We need the clear side panel of a garden cold frame, two per frame, 120,000 a year. The same piece should serve left and right.

It slides down into plain aluminium slots, 4.3 mm wide and 12 mm deep, in two uprights. The slot floors are 584 mm apart. Below, it stands on a level shelf: two ribs 2.8 mm apart, above drain holes in the bottom rail. Above, a rail with the same slot closes it, sloping at 9.3 degrees. Measured from the shelf, that slot's floor is 275 mm up at the front upright's slot floor and 371 mm up at the rear one's. The rail can rise by 0.7 mm.

The panel carries no load from the lid, only wind of about 60 Pa. It must pass light, hold heat better than a single pane, and let condensate run out at the bottom. It lives outdoors in full sun, at −15 to 50 °C, and is fitted at about 15 °C.

Twin-wall polycarbonate gives light, insulation and low weight together. At 3.8 mm it slides freely in the 4.3 mm slots. The flutes stand upright, 5.7 mm apart, so water runs down and out.

The sheet is 581.6 mm wide, which leaves 2.4 mm between the slot floors. From 15 to 50 °C it outgrows the aluminium by 35 × 47 millionths × 582 = 1.0 mm, so it cannot bulge sideways. At its 371 mm rear edge it outgrows the frame by 0.6 mm, and the top rail can rise by more than that. Only 0.1 mm is to spare, so the sheet must be cut no taller than drawn, and pushed home in the rear slot before the rail goes on. Standing 2.4 mm further forward, its sloping edge would lift the rail by 2.4 × tan 9.3° = 0.4 mm and leave only 0.3 mm for growth.

The section is extruded to the finished width, so only the ends are cut. Two trapezoids nest head to tail along the sloping cut, and a router parts them: seven come from a 2400 mm length. A UV layer on both faces lets one shape be turned over for the other wall.

CAD program (FreeCAD, mm):

```python
"""Side sheet."""

from math import cos, radians, tan
import FreeCAD as App
import Part
from FreeCAD import Vector

DEPTH = 600
SLOPE = 9.3
INSET = 5                                   # from the outer corner to the middle of a wall
WALL_Y = DEPTH / 2 - INSET
BASE = 6.5
REAR_TOP = 384
RISE, RUN = tan(radians(SLOPE)), cos(radians(SLOPE))
SHEET, PITCH = 3.8, 5.7
SKIN = 0.16                                 # skins and ribs of a sheet of 0.5 kg/m2
SIDE_FLUTES = 102
RAIL_W = 6
T = 0.85                                    # wall of the aluminium rails and uprights
FIN = 11
SEAT_GAP = 1
WEB_DROP = RAIL_W / 2 + SEAT_GAP + FIN      # from the middle of the lid to the sloping top rail's web
SHELF_AT = 4.5
PLAY = 0.3
BEAD_R = RAIL_W / 2 - T - PLAY
HINGE_Z = 398.5
SOCKET_BACK = BEAD_R + PLAY                 # from the middle of a corner to the side upright's web
SIDE_BASE = BASE + SHELF_AT
SIDE_MID = HINGE_Z - WALL_Y * RISE - WEB_DROP / RUN   # side top rail's web, at y = 0
SIDE_SHEET_Y = WALL_Y - SOCKET_BACK - T - (SIDE_FLUTES * PITCH + SKIN) / 2      # home in the rear upright; it grows toward the front
SIDE_SHEET_H = SIDE_MID + SIDE_SHEET_Y * RISE - SIDE_BASE - T / RUN             # at its middle

half = (SIDE_FLUTES * PITCH + SKIN) / 2

outline = Part.makePolygon([
    Vector(-half, -SHEET / 2, 0),
    Vector(half, -SHEET / 2, 0),
    Vector(half, -SHEET / 2, SIDE_SHEET_H + half * RISE),
    Vector(-half, -SHEET / 2, SIDE_SHEET_H - half * RISE),
    Vector(-half, -SHEET / 2, 0),
])
sheet = Part.Face(outline).extrude(Vector(0, SHEET, 0))

flutes = [
    Part.makeBox(
        PITCH - SKIN, SHEET - 2 * SKIN, REAR_TOP,
        Vector(-half + SKIN + i * PITCH, -SHEET / 2 + SKIN, 0),
    )
    for i in range(SIDE_FLUTES)
]

result = sheet.cut(flutes)
Part.show(result)
```
